- Endless track for a small crawler that drives on steel grating: openings 25 x 90 mm, bars 5 mm wide at 30 mm pitch.
- Sprocket: 17 round grooves of 2.25 mm radius, outside diameter 37.1 mm; the belt's pitch line runs at 18.94 mm radius.
- Idler, 16 mm: axis 127.4 mm ahead of the sprocket's and 8.7 above. First road roller, 16 mm: 118.4 ahead and 8.7 below. The idler can take up 3.7 mm of belt.
- Guide flanges stand 25.6 mm apart.
- A flat roof lies 26.2 mm above the sprocket's axis, over the return run.
- Pull: up to 111 N. It must not stretch out of pitch.
- Water, and 1000 Gy of radiation.
- 8 a year.

Seventeen grooves at 18.94 mm radius make a pitch of 2π x 18.94 / 17 = 7 mm. Round the three wheels the pitch line is 357 mm long, which is 51 teeth.

EPDM suits water and is among the better rubbers under radiation; the dose is still to be tested. An endless aramid cord, 22 mm wide, carries the pull and holds the pitch. It is wound on a toothed mandrel and the rubber is cured round it. As the cord doesn't shrink, the mould has the true length. Across the cord the rubber shrinks by about 2%, so the mould is 25.5 mm wide.

The belt is 25 mm wide, 0.6 less than between the flanges. Its round teeth reach 2.2 mm inside the cord. Half the sprocket is wrapped, so about eight teeth share 111 N, 14 N each.

Outside are 14 lugs, 4 mm high, at 25.5 mm pitch. When it drives across bars at 30 mm, they shift by 4.5 mm from one to the next, so some always find an opening. Along the bars they find none, as they are as wide as the opening: there the track has only the rubber's friction, and the full pull can't be counted on. Over the sprocket their tips stand 24.3 mm from its axis, 1.8 mm under the roof.

The model, in FreeCAD:

```python
"""Belt. Round teeth inside; the lugs outside key into the grating.

x = 0 is its middle plane; y runs aft, and z up from the ground. The sprocket's axis lies at y = 117.4, z = 24.3.
"""

import FreeCAD as App
import Part
from FreeCAD import Vector
from math import acos, atan2, cos, degrees, hypot, pi, radians, sin

RIGHT, LEFT = 1, -1
SIDES = (RIGHT, LEFT)
X = Vector(1, 0, 0)
BELT_WIDTH, BELT_PITCH, BELT_TEETH, BELT_LUGS = 25, 7, 51, 14
BELT_BACK, BELT_LAND, BELT_TOOTH, LUG_HEIGHT = 1.4, 0.4, 2.2, 4  # from the cords, but the lugs from the belt's back
CORD_WIDTH = 22
FIRST_LUG = 201  # along the cords, from under the sprocket
ROLLER_D = 16
ROLLER_Y = (-1, 31, 60, 89)
ROLLER_CORD = ROLLER_D / 2 + BELT_TOOTH
CORD_Z = LUG_HEIGHT + BELT_BACK
ROLLER_Z = CORD_Z + ROLLER_CORD
IDLER = (-10, 33)
SPROCKET_TEETH = 17
SPROCKET_CORD = SPROCKET_TEETH * BELT_PITCH / (2 * pi)
SPROCKET = (117.4, CORD_Z + SPROCKET_CORD)
TRAIN_SLOPE = 72  # degrees up from aft, round the sprocket's axis: a groove stands there, and so a tooth of the belt


def polar(radius, angle):
    return radius * cos(radians(angle)), radius * sin(radians(angle))


BELT_WHEELS = [(SPROCKET, SPROCKET_CORD), (IDLER, ROLLER_CORD), ((ROLLER_Y[0], ROLLER_Z), ROLLER_CORD)]


def belt_line(off):
    """The closed line that lies off outside the belt's cords, from under the sprocket up its back."""
    normals = []
    for (a, ra), (b, rb) in zip(BELT_WHEELS, BELT_WHEELS[1:] + BELT_WHEELS[:1]):
        normals.append(degrees(atan2(b[1] - a[1], b[0] - a[0]) - acos((ra - rb) / hypot(b[0] - a[0], b[1] - a[1]))))

    def rim(k, angle):
        (y, z), radius = BELT_WHEELS[k % 3]
        dy, dz = polar(radius + off, angle)
        return Vector(0, y + dy, z + dz)

    edges = []
    for k, (start, end) in enumerate(zip(normals[-1:] + normals, normals)):
        edges.append(Part.Arc(rim(k, start), rim(k, start + (end - start) % 360 / 2), rim(k, end)).toShape())
        edges.append(Part.LineSegment(rim(k, end), rim(k + 1, end)).toShape())
    return Part.Wire(edges)


def slab(outline, width):
    """The filled outline, width thick about the middle plane."""
    return Part.Face(outline).extrude(X * width).translated(X * (-width / 2))


def make_belt_cord():
    """It lies on the lands of the mould's core, and sets the belt's length."""
    return slab(belt_line(BELT_LAND), CORD_WIDTH).cut(slab(belt_line(-BELT_LAND), CORD_WIDTH))


cords = belt_line(0)
assert abs(cords.Length - BELT_TEETH * BELT_PITCH) < 0.1, "the wheels must stand so that the belt has the sprocket's pitch"


def spot(along, off):
    along %= cords.Length
    for edge in cords.Edges:
        if along <= edge.Length:
            break
        along -= edge.Length
    at = edge.getParameterByLength(along)
    return edge.valueAt(at) + edge.tangentAt(at).cross(X) * off


belt = slab(belt_line(BELT_BACK), BELT_WIDTH).cut(slab(belt_line(-BELT_LAND), BELT_WIDTH))
first, shapes = radians(90 + TRAIN_SLOPE) * SPROCKET_CORD, []
for middle in [first + k * BELT_PITCH for k in range(BELT_TEETH)]:
    points = [spot(middle - 2, -0.2), spot(middle, -BELT_TOOTH), spot(middle + 2, -0.2)]
    outline = Part.Wire([Part.Arc(*points).toShape(), Part.LineSegment(points[2], points[0]).toShape()])
    shapes.append(slab(outline, BELT_WIDTH))
for middle in [FIRST_LUG + k * cords.Length / BELT_LUGS for k in range(BELT_LUGS)]:
    root, tip = spot(middle, 0), spot(middle, BELT_BACK + LUG_HEIGHT)
    across, edges = (tip - root).normalize().cross(X), []
    for way in SIDES:
        foot = spot(middle - way * 4.5, BELT_BACK - 0.3)
        waist = spot(middle, BELT_BACK + 1.5) + across * (way * 2)
        edges += [
            Part.Arc(tip + across * (way * 0.8), waist, foot).toShape(),
            Part.LineSegment(foot, root).toShape(),
        ]
    edges.append(Part.LineSegment(tip - across * 0.8, tip + across * 0.8).toShape())
    shapes.append(slab(Part.Wire(Part.sortEdges(edges)[0]), BELT_WIDTH))
belt = belt.multiFuse(shapes).removeSplitter()
belt = belt.cut(make_belt_cord())

result = belt
Part.show(result)
```
